This conductor takes one phase of a 12 kV, 630 A outdoor switch through a porcelain bushing into the tank. It must also carry 20 kA for 4 s.

Measure from the porcelain's outer end. Outside it comes the line's lead: 240 mm² of stranded copper, 21 mm across, in a 26 mm jacket. A rubber boot covers the joint as far as 131 mm out and must also grip the jacket.

Inward, the porcelain has a 27 mm lip to 6 mm, room for an O-ring of 26 mm bore to 11 mm, then a 32 mm bore. Epoxy, poured with the outer end down, fills the bore from 11 to 204 mm and must hold the conductor against the lead's pull. The porcelain's own anchoring groove lies at 169 to 179 mm.

From 218 to 230 mm a split copper clamp, bored 26.05 mm, takes the current. The conductor slides into it from outside. Quantity: 6,000 a year.

O-ring, lip and clamp all ask for 26 mm, so the stem is plain 26 mm drawn copper bar, 291 mm long, turned only where it must be.

The inner end passes the clamp by 4 mm. Its 2 mm chamfer finds the bore, and the clamp still grips full diameter over all its 12 mm.

The outer end stands 57 mm out of the porcelain. It is drilled 21 mm wide and 40 mm deep as a crimp barrel for the lead. Drawn copper is too hard for that, and springs back or splits under the crimp, so the barrel's 40 mm is annealed once it is drilled, before the stem is plated. Induction heats this end alone, and leaves the clamped end hard. The crimp therefore ends 17 mm clear of the porcelain, and the boot has 74 mm left for the jacket. The barrel's wall has 185 mm², the least section: 630 / 185 = 3.4 A/mm².

At 20 kA the barrel's root carries 20,000 / 185 = 108 A/mm², where copper left to itself bears 143 / √4 = 72 for 4 s, from 90 to 250 °C. But the wall carries all the current only over the few millimetres past the strands' ends, and the solid bar beside them draws off the heat. Along the crimp the current passes over bit by bit, and wall and strands together warm like copper at 20,000 × √((1/185 + 1/240) / 3 / 425) = 55 A/mm². So the stem holds.

The lead doesn't: its 240 mm² bear 20 kA for (143 × 240 / 20,000)² = 2.9 s, and 4 s need 280 mm². Whoever chooses the lead must settle this before the stem is made, as a thicker lead needs a wider barrel. The model below still has the 21 mm barrel for 240 mm².

A groove 10 mm wide and 1.5 mm deep lies opposite the porcelain's own, so the resin anchors the stem at one place. Its flanks slope and are rounded: rising resin traps no void under them, and no sharp edge raises the field.

Silver plating keeps the clamped joint's resistance low.

CAD program (build123d, mm):

```python
"""Source stem. Its inner end slides through the split clamp.

z = 0 is the stem's outer end, 57 outside the porcelain's, and inward is -z.
STEM_OUT and RESIN_KEY_X count from the tank's middle, 379 inward of the porcelain's outer end; so do BOTTLE_X and RISER_X, but as negative numbers.
"""

from build123d import *

DRILL_POINT = 0.18
RESIN_KEY_X, RESIN_KEY_W, RESIN_KEY_DEEP, RESIN_KEY_R = 200, 10, 1.5, 2  # grooves in stem and bore anchor the stem at one place
STEM_D, STEM_OUT, CRIMP_L = 26, 436, 40
CORE_D, BARREL_CHAMFER = 21, 0.4  # the barrel of a tubular lug for 240 mm2, 21 x 26; annealed over CRIMP_L before plating
BOTTLE_X, STEM_NECK = -124, 25
RISER_T = 12
STEM_LEAD = 2
RISER_X = BOTTLE_X - STEM_NECK - RISER_T


def outline(*points, plane=Plane.XY):
    """A polygon; a third number rounds that corner, or chamfers it if negative."""
    with BuildSketch(plane) as sketch:
        Polygon(*[p[:2] for p in points], align=None)
        for p in points:
            if len(p) > 2:
                (fillet if p[2] > 0 else chamfer)(sketch.vertices().sort_by_distance((p[0], p[1], 0))[0], abs(p[2]))
    return sketch.sketch


def half_section(*points):
    """The (radius, z) outline of a round piece."""
    return outline(*points, plane=Plane.XZ)


def resin_key(r, way):
    """The (radius, z) points of the groove in a bore (way 1) or in a stem (-1); its flanks slope and are rounded, so that the rising resin traps no void and no edge raises the field."""
    deep, end = r + way * RESIN_KEY_DEEP, RESIN_KEY_X + RESIN_KEY_W
    return [(*corner, RESIN_KEY_R) for corner in ((r, RESIN_KEY_X), (deep, RESIN_KEY_X + RESIN_KEY_DEEP), (deep, end - RESIN_KEY_DEEP), (r, end))]


length = STEM_OUT + RISER_X + RISER_T + 2 * STEM_LEAD
tip = -STEM_LEAD

r, core = STEM_D / 2, CORE_D / 2
with BuildPart() as stem:
    revolve(half_section((0, -length), (r, -length, tip), *[(x, z - STEM_OUT, corner) for x, z, corner in resin_key(r, -1)], (r, 0, -1), (core, 0, -BARREL_CHAMFER), (core, -CRIMP_L), (0, -CRIMP_L - DRILL_POINT * CORE_D)), Axis.Z)

result = stem.part
```
